A scissor arm turns on a 35 mm pin that is fixed in the neighbouring arm, and this part houses the pin's two dry bushes. The arm is a tube 40 mm wide and 60 mm high with 6 mm walls. Each bush is 39 mm outside, reaches 24 mm into its seat, and has a flange 47 mm in diameter and 2 mm thick. Outboard of the arm's middle plane, the neighbour's face stands at 27.25 mm, and 0.5 mm of play must remain to the flange. The pin is held only at that side and brings up to 25 kN. The arm swings by about 60 degrees against its neighbour. At 14 a cart, 4,200 are needed each year.

The pin is held at one end only, so it tries to tilt in its bushes. A long housing with the bushes at its two ends resists that best. This one is 60 mm long, which leaves 12 mm between the bushes. Its outboard end is set 24.75 mm from the arm's middle, for flange and play, and the remaining length stands out inboard, where it is free. The bore's chamfers leave 22.5 mm of each bush backed, so on average the bushes see 25,000 / (35 × 45) = 16 MPa, with more at the edges.

The outside diameter is 47 mm, equal to the flange, so the flange is backed to within 0.5 mm of its rim, where the outer chamfer begins. The hole in the arm then leaves 6.4 mm above and below, and the arm's 6 mm top and bottom walls stay whole.

It is turned from S355, which welds to the arm. The wall is only 4.5 mm at that stage and welding pulls it, so the bore is finished in line with its partner after welding. Turned to its full size at once, it would leave nothing to cut: it is turned to 38 mm first, then bored and reamed to 39 mm once welded, which leaves a wall of 4 mm.

Chamfers of 0.5 mm in the bore would start the bushes, but are too small for the flanges. A wrapped bush has a radius of about 1 mm where its flange is bent out, and this could hold the flange 0.5 mm off the housing, which is all the play there is. The finished bore therefore has chamfers of 1.5 mm and opens to 42 mm at its mouths. In the 38 mm bore they are turned 2 mm deep, as finishing takes 0.5 mm off them. The flange still rests on a ring from 42 to 46 mm in diameter.

The model, in CadQuery:

```python
"""Inner boss, about z. Its own middle is z = 0, which lies 5.25 mm inboard of the arm's middle plane."""

import cadquery as cq

INNER_BOSS_D = 47
INNER_BOSS_L = 60
BUSH_D = 39
REAM_STOCK = 1  # on the bore's diameter: bored and reamed out to BUSH_D after welding
BUSH_CHAMFER = 1.5  # at the finished bore's mouths: clears the bend under a bush's flange

outside = INNER_BOSS_D
bore = BUSH_D - REAM_STOCK
length = INNER_BOSS_L

edge = 0.5
mouth = BUSH_CHAMFER + REAM_STOCK / 2  # the bore's chamfer as turned

result = (
    cq.Workplane("XY")
    .circle(outside / 2)
    .extrude(length / 2, both=True)
    .faces("<Z or >Z")
    .edges()
    .chamfer(edge)
    .cut(cq.Workplane("XY").circle(bore / 2).extrude(length, both=True))
    .edges(cq.selectors.RadiusNthSelector(0))
    .edges("%CIRCLE")
    .chamfer(mouth)
)
```
